Design the piece that closes the underside and end of a fingertip in an exercise glove. The finger pushes against it when it grips, with about 1 N on the pad, and the patient should still feel what is held.

Take the end joint's centre as datum, y toward the tip and z toward the back of the finger. The finger is 19 mm wide and ends at y = 26, and in the glove its pad lies flat, 7.9 mm below the joint's centre. An upper cover, 9.5 mm in inner radius, wraps it to 150 degrees on each side of the top and ends at y = 28. Toward the tip its edges are cut back to follow your piece's outer face. Your piece is sewn to its edges. The joint closes to 70 degrees, and the sleeve on the far side of it has a palm edge that leans 39.5 degrees from square. Sixty thousand are needed a year.

A moulded cap would fit the fingertip closely, but it would be hard to sew and would dull the touch. One flat cut of 2 mm jersey-faced neoprene does the job if it bends in one direction only, so it can be die cut and rolled without darts.

Under the pad it is a flat strip about 10.6 mm wide, 7.9 mm below the bone's axis, where the upper cover's edges come down. From there it rolls up on a 12.35 mm radius, widens to the full 19 mm of the finger, and rounds off at the nail. Its inner face stops at y = 26 and its outer face at 28, level with the cover, so one seam runs up one side, round the tip and back down the other.

The rear edge leans 39.5 degrees like the sleeve's, so the inner edges leave the joint about 79 degrees. But both cloths are 2 mm thick and cut square, and their outer corners touch at about 67. At 70 degrees they overlap by 3 degrees on a radius of 11.8 mm, or 0.6 mm, and the soft foam is squeezed by that much.

The model, in CadQuery:

```python
"""Fingertip pocket."""

import math
import cadquery as cq

CLOTH = 2                     # neoprene faced with jersey or loop pile
LAP = 0.3                     # how far a seam or a glued foot is drawn into the cloth
BEND = 55                     # of the last joint
r, length = 9.5, 26           # radius inside the cloth; from the last joint to the tip
TIP_HUG = 150
SLIT_OPEN = 12
NOSE = 1.3                    # a pocket rolls up round the fingertip with this many of its radii

floor = r * math.cos(math.radians(TIP_HUG)) + LAP

# A link's end, cut back on the palm side so that the joint can close.
slit_angle = math.radians(BEND / 2 + SLIT_OPEN)
slit = -(floor * math.sin(slit_angle) + LAP / 2) / math.cos(slit_angle)

# The room of a fingertip as seen from the side: flat under the pad, and rising in a roll to the nail.
nose = (
    cq.Workplane("YZ", origin=(0, 0, floor))
    .rect(2 * length, 3 * r, centered=(True, False))
    .extrude(2 * r, both=True)
    .edges(">Y and <Z")
    .fillet(NOSE * r)
)

bore = (
    cq.Workplane(cq.Plane(origin=(0, slit, 0), xDir=(0, 0, 1), normal=(0, 1, 0)))
    .circle(r + 0.05)
    .extrude(2 * length)
)

# The lower cut lies under the pad and rolls up round the tip. One seam joins it to the upper cover
room = nose.intersect(bore)
pad = room.faces("<Z").val()
roll = room.faces(">>Y[-2]").val()
tip = room.faces(">Y").val()

result = (
    cq.Workplane(obj=pad.thicken(CLOTH))
    .union(cq.Workplane(obj=roll.thicken(CLOTH)))
    .union(cq.Workplane(obj=tip.thicken(CLOTH)))
)
```
